A cassette platform stands on three adjustable supports and is levelled by turning them. Design the support. It is reached only from below, and must raise or lower the platform by at least 1 mm from its middle setting.

All heights are measured down from the platform's underside, on the support's axis:
- The seat under the platform is a cup 8 mm wide, its floor at 2 mm and its rim at 3.5 mm.
- The carrying plate lies from 13 to 25 mm and is tapped M10 × 1. A lock nut 5 mm thick sits under it.
- An M4 × 45 cap screw on the same axis draws the platform down onto the support. Its thread in the platform begins 1 mm above the underside and needs at least 5 mm of engagement.

A cassette set down hard brings 60 N, which may fall on one support. Surfaces are wiped with diluted isopropanol. 450 a year.

Push and pull share one axis, so the support is a hollow screw with the M4 running up its middle. Tightening the M4 then only compresses the shank and does not bend the platform. I turn it from 16 mm hexagon bar in stainless 303, drilled from both ends; the bar's own flats take the spanner.

The M10 × 1 thread is 28 mm long. From the middle setting it can rise or sink 5 mm with plate and nut fully engaged. The plain tip, 7.9 mm across and 5 mm long, keeps the thread out of the seat's cup.

The bore is 4.5 mm. In the 6.4 mm head it widens to an 8 mm pocket, 5 mm deep. With the M4's head sunk there, its 45 mm length gives 5.6 mm of thread in the platform; without the pocket only 0.6 mm would engage. The smallest section, the tip's chamfered end, sees 60 N / 26 mm² = 2.3 MPa from the cassette. The M4 loads it far more: tightened to 2 N m, it pulls with about 2 N m / (0.2 × 4 mm) = 2500 N, which makes 96 MPa, about half of the 190 MPa at which annealed 303 may begin to yield.

The model, in FreeCAD:

```python
"""Levelling screw."""

import math
import FreeCAD as App
import Part
from FreeCAD import Vector

CLEARANCE = {3: 3.4, 4: 4.5, 5: 5.5, 6: 6.6}
COUNTERBORE = {3: 6.5, 4: 8, 5: 10, 6: 11}
small_break = 0.3
slip = 0.1
level_m, level_l, level_flats, level_head = 10, 35, 16, 6.4
level_relief_d = 8.4
level_relief_l = 2
level_point_d = 8
level_point_l = 5
level_lead = 0.7
pull_m = 4
pull_sunk = 5  # a pull screw inside each levelling screw draws the platform onto it


def turned(points):
    """A solid of revolution round the z axis, from (radius, z) points."""
    points = [Vector(r, 0, z) for r, z in points]
    profile = Part.Face(Part.makePolygon(points + points[:1]))
    return profile.revolve(Vector(0, 0, 0), Vector(0, 0, 1), 360)


def bore(diameter, z0, z1):
    return Part.makeCylinder(diameter / 2, z1 - z0, Vector(0, 0, z0))


def hexagon(flats, z=0):
    r = flats / 2 / math.cos(math.radians(30))
    corners = [Vector(r * math.cos(math.radians(a)), r * math.sin(math.radians(a)), z) for a in range(0, 360, 60)]
    return Part.Face(Part.makePolygon(corners + corners[:1]))


def hexagon_blank(flats):
    """The turned shape round a hexagon: diameter of its faces, diameter over its corners, and length of the 30 degree chamfers."""
    face, corner = flats - 0.2, round(flats / math.cos(math.radians(30)) + 0.1, 1)
    return face, corner, round((corner - face) / 2 * math.tan(math.radians(30)), 1)


def chamfered_hexagon(flats, height):
    face, corner, drop = hexagon_blank(flats)
    blank = turned([(0, 0), (face / 2, 0), (corner / 2, drop), (corner / 2, height - drop), (face / 2, height), (0, height)])
    return blank.common(hexagon(flats).extrude(Vector(0, 0, height)))


def make_levelling_screw():
    """A hollow M10 x 1 screw, head down, with a plain point that the platform stands on.

    z = 0 is the head's upper face, 37 mm below the platform's underside at the middle setting; z points up.
    """
    head = chamfered_hexagon(level_flats, level_head).translated(Vector(0, 0, -level_head))
    relief_r, thread_r, point_r = level_relief_d / 2, level_m / 2, (level_point_d - slip) / 2
    thread_end = level_l - level_point_l
    shank = turned([
        (0, 0),
        (relief_r, 0),
        (relief_r, level_relief_l),
        (thread_r, level_relief_l),
        (thread_r, thread_end - level_lead),
        (thread_r - level_lead, thread_end),
        (point_r, thread_end),
        (point_r, level_l - small_break),
        (point_r - small_break, level_l),
        (0, level_l),
    ])
    screw = head.fuse(shank).removeSplitter()
    screw = screw.cut(bore(CLEARANCE[pull_m], -level_head, level_l))
    screw = screw.cut(bore(COUNTERBORE[pull_m], -level_head, pull_sunk - level_head))
    return screw.removeSplitter()


result = make_levelling_screw()
Part.show(result)
```
